Both legs of a toy robot swing 10° each way, in opposition, on hollow plastic journals 7 mm outside, with a clip groove 6 mm across, and one piece through both journals has to keep the legs from being splayed. Measured from the robot's mid-plane, blind sockets in the outer leg halves run from 34.8 to 42.3 mm on each side, and the bores of sockets and journals can be moulded to suit. A child may pull a foot sideways with 60 N, 75 mm below the hip axis; the robot lives indoors, the piece is slid in from one side before the second leg goes on, and 100,000 are needed a year.

The pull gives 60 × 75 = 4,500 N mm, and I let the shaft carry all of it, since the plastic journals can't. At 4 mm diameter the section modulus is 6.28 mm³ and the stress 716 MPa. A 3 mm shaft would see 1,700 MPa. A 5 mm one would leave under half a millimetre of plastic at the clip groove. So it is 4 mm, in boron bolt steel hardened to 38 HRC, which has roughly 1,180 MPa of tensile strength.

It is 84 mm long. That puts about 7 mm into each socket and leaves 0.3 mm at each end, so the leg halves shut it in and it needs no head, groove or clip. A plain rod like this is cut from wire and pointed on a header with no turning. The points, 0.4 mm deep and 0.6 long, find the journals and sockets at assembly. Zinc plating keeps off rust.

CAD program (build123d, mm):

```python
"""Hip shaft, along z from one end; the robot's mid-plane lies at z = 42."""

import math
from build123d import *

HIP_SHAFT, HIP_SHAFT_L = 4, 84  # one hardened shaft runs through both journals into the outer leg halves, and carries the legs' splay
Z = Vector(0, 0, 1)


def spot(axis, at, u, v):
    """Sketches across x are drawn in (y, z), across y in (x, z), across z in (x, y)."""
    return Vector(*{"x": (at, u, v), "y": (u, at, v), "z": (u, v, at)}[axis])


def outline(points, axis, at, inset=0.0):
    """A closed sketch through points (u, v) or (u, v, corner radius), drawn smaller all round by inset."""
    flat = [Vector(*p[:2]) for p in points]
    hand = math.copysign(1, sum(a.cross(b).Z for a, b in zip(flat, flat[1:] + flat[:1])))
    corners, place = [], lambda p: spot(axis, at, p.X, p.Y)
    for before, here, after, given in zip(flat[-1:] + flat, flat, flat[1:] + flat[:1], points):
        a, b = (here - before).normalized(), (after - here).normalized()
        tip, turn = here + Z.cross(a + b) * (hand * inset / (1 + a.dot(b))), math.atan2(a.cross(b).Z, a.dot(b))
        radius = max(given[2] - inset * math.copysign(1, turn * hand), 0.2) if len(given) > 2 and given[2] else 0
        back = radius * math.tan(abs(turn) / 2)
        corners.append([place(p) for p in ((tip - a * back, tip + (b - a).normalized() * (radius / math.cos(turn / 2) - radius), tip + b * back) if radius else (tip,))])
    edges = []
    for corner, following in zip(corners, corners[1:] + corners[:1]):
        edges += [Edge.make_three_point_arc(*corner)] if len(corner) > 1 else []
        edges.append(Edge.make_line(corner[-1], following[0]))
    return Wire(edges)


def turned(profile, centre=(0, 0, 0), way=Z):
    """A profile of (radius, height[, corner radius]) revolved about way."""
    return Solid.revolve(Face(outline(profile, "y", 0)), 360, Axis.Z).transform_shape(Plane(Vector(centre), z_dir=Vector(way)).reverse_transform)


HIP_SHAFT_PROFILE = [(0, 0), (HIP_SHAFT / 2 - 0.4, 0), (HIP_SHAFT / 2, 0.6), (HIP_SHAFT / 2, HIP_SHAFT_L - 0.6), (HIP_SHAFT / 2 - 0.4, HIP_SHAFT_L), (0, HIP_SHAFT_L)]

with BuildPart() as shaft:
    add(turned(HIP_SHAFT_PROFILE))

result = shaft.part
```
